- Protects moving cables from the steel tube that they pass through, in the slewing joint of a welding robot.
- The tube is upright, 120 mm long, 40 mm inside and 45 mm outside. Its bore is chamfered 1 mm at the top and 3.5 mm at the bottom. The outer edge at the top is chamfered 1 mm too, which leaves a flat 0.5 mm wide on the upper end.
- Inside run cables of 16, 12 and 9 mm and an 8 mm hose. They twist by 170° either way and bend away at both ends.
- The part must stay put in the tube without turning or sliding down.
- Once it is fitted, the tube is pushed up, top end first, through a 45 mm bore and a lip seal for a 45 mm shaft.
- Dry, 0 to 45 °C, some welding dust.
- 200 a year are needed.

The cables rub and twist for years, so the liner should be slippery and have no hard edge. Acetal slides well without grease and turns cleanly; from hollow bar there is no tool to pay for.

The outside is 40.4 mm, a press of 0.4 mm in the 40 mm bore, which stops it from turning with the cables, in the cold too. Acetal shrinks about 0.0001 per degree more than steel, so from 20 to 0 °C the press loses 40 x 0.0001 x 20 = 0.08 mm, which would be all of a light press of 0.08 mm. At 45 °C the press grows by 0.1 to 0.5 mm, and there it creeps most. Even if creep takes half of it, 0.25 mm is left; cooling to 0 °C takes 40 x 0.0001 x 45 = 0.18 mm, and 0.07 mm still holds. The bore then closes to about 36.6 mm in the tube, which the four lines still pass, and a night in a freezer makes the liner easier to press in. The bore is 37 mm. That leaves a wall of 1.7 mm and still gives the four lines room to move past each other.

A collar, 5 mm high, lies on the tube's upper end, so the liner can't slide down and the cables never touch the steel lip. It is 44 mm across and no more, because it has to pass the 45 mm bore and the seal ahead of the tube. The liner's lower end is flush with the tube. Both mouths are chamfered inside, 1.25 mm at the top and 0.8 mm at the bottom.

The part in CadQuery (millimetres):

```python
"""Sleeve liner. Its collar covers the sleeve's lip, and both mouths are flared.

The sleeve is the steel tube. It stands upright from z = 28 to z = 148, so the liner's lower end is at z = 28.
"""

import cadquery as cq

LEAD_IN = 0.5
SLEEVE_BORE = 40
SLEEVE_Z = (28, 32, 148)
SLEEVE_LINER_BORE, SLEEVE_LINER_COLLAR, SLEEVE_LINER_GRIP = 37, (44, 5), 0.4  # acetal, between the twisting cables and the steel; the grip outlasts creep and cold

SLEEVE_LINER_SEAT = (SLEEVE_BORE + SLEEVE_LINER_GRIP) / 2

result = (
    cq.Workplane("XY", origin=(0, 0, SLEEVE_Z[0]))
    .circle(SLEEVE_LINER_SEAT)
    .extrude(SLEEVE_Z[2] - SLEEVE_Z[0])
    .faces(">Z")
    .workplane()
    .circle(SLEEVE_LINER_COLLAR[0] / 2)
    .extrude(SLEEVE_LINER_COLLAR[1])
    .faces(">Z")
    .workplane()
    .hole(SLEEVE_LINER_BORE)
)

# lower end: the bore's mouth, then the outer rim
result = result.faces("<Z").edges(cq.selectors.RadiusNthSelector(0)).chamfer(1.6 * LEAD_IN)
result = result.faces("<Z").edges(cq.selectors.RadiusNthSelector(1)).chamfer(0.8 * LEAD_IN)

# collar end: the bore's mouth, then the outer rim
result = result.faces(">Z").edges(cq.selectors.RadiusNthSelector(0)).chamfer(2.5 * LEAD_IN)
result = result.faces(">Z").edges(cq.selectors.RadiusNthSelector(1)).chamfer(0.8 * LEAD_IN)
```
